On a servo motor's shaft a belt pulley has to stand clear of the motor's mounting plate. This piece sets its height. Heights are from the motor's flange face.

- Shaft: Ø19, with an Ø22 shoulder at 4 mm.
- Key: 6 mm wide, its top 12 mm from the axis, from 16 to 32 mm.
- Above: a belt-guide disc, Ø56 with a 19.3 mm bore, whose underside must lie at 19 mm.
- The shaft's end screw clamps the whole stack with 15 kN.
- The mounting plate leaves a hole of Ø70 round the shaft up to 6 mm.
- The shaft runs at 3,600 rpm; the key drives the pulley.
- 300 pieces a year.

From the shoulder at 4 mm to the disc at 19 mm the length is 15 mm. The spacer carries only the clamping force, but at its foot this bears on a narrow ring between its 19.2 mm bore and the Ø22 shoulder. That is roughly 80 mm², or 190 MPa. C45 takes this without bedding in, which would slacken the screw.

The bore has no chamfer, since one would eat into that ring. Outside, Ø32 gives the disc a broad support and brings the stress in the body down to 30 MPa. Only the outer edges are broken.

The shaft's key begins at 16 mm, inside the spacer's length, and the spacer must slide over it in any case. A keyway is therefore broached right through. Everything else is one turning job from bar.

The part in build123d (millimetres):

```python
"""Pulley spacer. z = 0 is its foot on the shaft's shoulder, 4 mm above the motor's flange face."""

import math
from dataclasses import dataclass
from build123d import *

def across_z(z, way=1, x=0, y=0):
    return Plane((x, y, z), x_dir=(1, 0, 0), z_dir=(0, 0, way))


def polar(radius, angle):
    return radius * math.cos(math.radians(angle)), radius * math.sin(math.radians(angle))


def circle_of(count, pcd, start=0):
    return tuple(polar(pcd / 2, start + 360 * k / count) for k in range(count))


CENTRE = ((0, 0),)
LEAD_IN = 0.8
MOTOR_STEP = (2.2, 1.15)


@dataclass(frozen=True)
class Holes:
    """Like holes in a face whose normal points out of the metal. kind: drill, tap, fine (tapped 1.5) or ream; head: a counterbore's diameter and depth."""

    face: Plane
    at: tuple
    d: float
    depth: float
    kind: str = "drill"
    through: bool = False
    head: tuple = ()

    def places(self, lift=0):
        return [self.face.location * Pos(u, v, lift) for u, v in self.at]


@dataclass(frozen=True)
class Seat:
    """A round machined face or bore, depth below its mouth. cored: the hole that is already there; fit: H7, with a lead-in; boss: what stays standing in its middle."""

    mouth: Plane
    d: float
    depth: float
    cored: float = 0
    fit: bool = False
    lead: float = LEAD_IN
    boss: float = 0


@dataclass(frozen=True)
class Motor:
    """AC servo with brake and absolute encoder. The flange face is z = 0, the shaft points to +z and the sockets to +x."""

    name: str
    kg: float
    flange: float
    corner: float
    plate: float
    spigot: float
    spigot_h: float
    pcd: float
    screw: int
    shaft: float
    shaft_length: float
    shoulder: float
    key: tuple  # width, and its top from the axis
    end_screw: int
    body: float
    flat: float
    length: float
    cap: float
    overall: float
    bearing: tuple  # bore, outside, width
    power: tuple  # thread and height of the power socket
    signal: tuple  # and of the encoder's, which is a size smaller
    flying: bool = False  # it has leads of its own, which leave by moulded outlets in place of the sockets

    @property
    def bolts(self):
        return circle_of(4, self.pcd, 45)

    @property
    def end_hole(self):
        return Holes(across_z(self.shaft_length), CENTRE, self.end_screw, 2.5 * self.end_screw, "tap")

    @property
    def sockets(self):
        """The faces of the power and of the encoder socket."""
        power, encoder = (self.body / 2 + self.power[1], -0.75 * self.length), (self.cap / 2 + self.signal[1], -(self.length + self.overall) / 2)
        return [Plane((x, 0, z), x_dir=(0, 0, 1), z_dir=(1, 0, 0)).location for x, z in (power, encoder)]

    def ring_seat(self, face):
        return Seat(face, self.spigot + 2 * MOTOR_STEP[0], MOTOR_STEP[1], self.spigot - 6)

    def seat(self, face, depth, cored=0):
        """The pilot bore, under the O-ring's step."""
        return Seat(face.offset(-MOTOR_STEP[1]), self.spigot, depth - MOTOR_STEP[1], cored, True, 0.3)


@dataclass(frozen=True)
class Reducer:
    """The output face is z = 0 and the input side is +z. The case's flange runs from z = front to z = seat."""

    name: str
    kg: float
    ratio: float
    flange: float
    pilot: float
    front: float
    seat: float
    length: float
    output: float
    case_screws: tuple  # size, count, pitch circle
    output_screw: int
    output_at: tuple
    dowel: tuple  # diameter, radius
    crank: tuple = ()  # radius, journal, planet gear
    bore: float = 0

    @property
    def case_at(self):
        return circle_of(*self.case_screws[1:], 180 / self.case_screws[1])

    @property
    def dowel_at(self):
        return ((self.dowel[1], 0),)

    @property
    def output_ring(self):
        """Mean diameter of the O-ring in the output face; a strain wave unit has it inside the screws."""
        return self.output - 10 if self.crank else 2 * self.dowel[1] - 14

    @property
    def output_holes(self):
        return Holes(across_z(0, -1), self.output_at, self.output_screw, 2 * self.output_screw, "tap")


SMALL = Motor("AC servo motor 80 frame, 400 V 750 W, 2.4 N m, to 5000 rpm, shaft seal, 24 V 2.5 N m brake, absolute encoder, PTC thermal protector", 3, flange=80, corner=104, plate=8, spigot=70, spigot_h=3, pcd=90, screw=5, shaft=19,
              shaft_length=35, shoulder=4, key=(6, 12), end_screw=6, body=76, flat=52, length=106, cap=74, overall=128, bearing=(22, 44, 12), power=(17, 6), signal=(12, 6))
R5 = Reducer("strain wave reducer size 32, 80:1, 153 N m, with crossed-roller bearing", 3.2, 80, flange=138, pilot=110, front=26, seat=40, length=62, output=90,
             case_screws=(5, 12, 126), output_screw=6, output_at=circle_of(8, 70, 22.5), dowel=(5, 35))
J5_OUTPUT_Y = 60
BELT_Y = J5_OUTPUT_Y + R5.length + 18  # behind the reducer lie a gap, the input shaft's bearing and its seal
J5_MOTOR_Y = BELT_Y - 15
PULLEY_Y = BELT_Y + 6


def outline(points):
    """A face through corners (u, v), or (u, v, radius) where they are rounded."""
    points = list(points)
    if sum(a[0] * b[1] - a[1] * b[0] for a, b in zip(points, points[1:] + points[:1])) < 0:
        points.reverse()
    with BuildSketch() as sketch:
        Polygon(*(p[:2] for p in points), align=None)
        for u, v, radius in (p for p in points if len(p) > 2):
            fillet(sketch.vertices().sort_by_distance((u, v, 0))[0], radius)
    return sketch.face()


def turn(profile, on=Plane.XY, mode=Mode.ADD):
    """Revolves a profile of (radius, height) about the plane's normal."""
    half = Plane(on.origin, x_dir=on.x_dir, z_dir=-on.y_dir)
    revolve(half * outline(profile), Axis(on.origin, on.z_dir), mode=mode)


def prism(face, low, high, on=Plane.XY, mode=Mode.ADD):
    extrude(on.offset(low) * face, high - low, dir=on.z_dir, mode=mode)


def keyway(key, low, high):
    width, top = key
    prism(outline([(0, -width / 2), (top + 0.3, -width / 2), (top + 0.3, width / 2), (0, width / 2)]), low, high, mode=Mode.SUBTRACT)


PULLEY_FLANGE_T = 2
SPACER_H = PULLEY_Y - PULLEY_FLANGE_T - J5_MOTOR_Y - SMALL.shoulder
SPACER = [(9.6, 0), (15.6, 0), (16, 0.4), (16, SPACER_H - 0.4), (15.6, SPACER_H), (9.6, SPACER_H)]

with BuildPart() as spacer:
    turn(SPACER)
    keyway(SMALL.key, 0, SPACER_H)

result = spacer.part
```
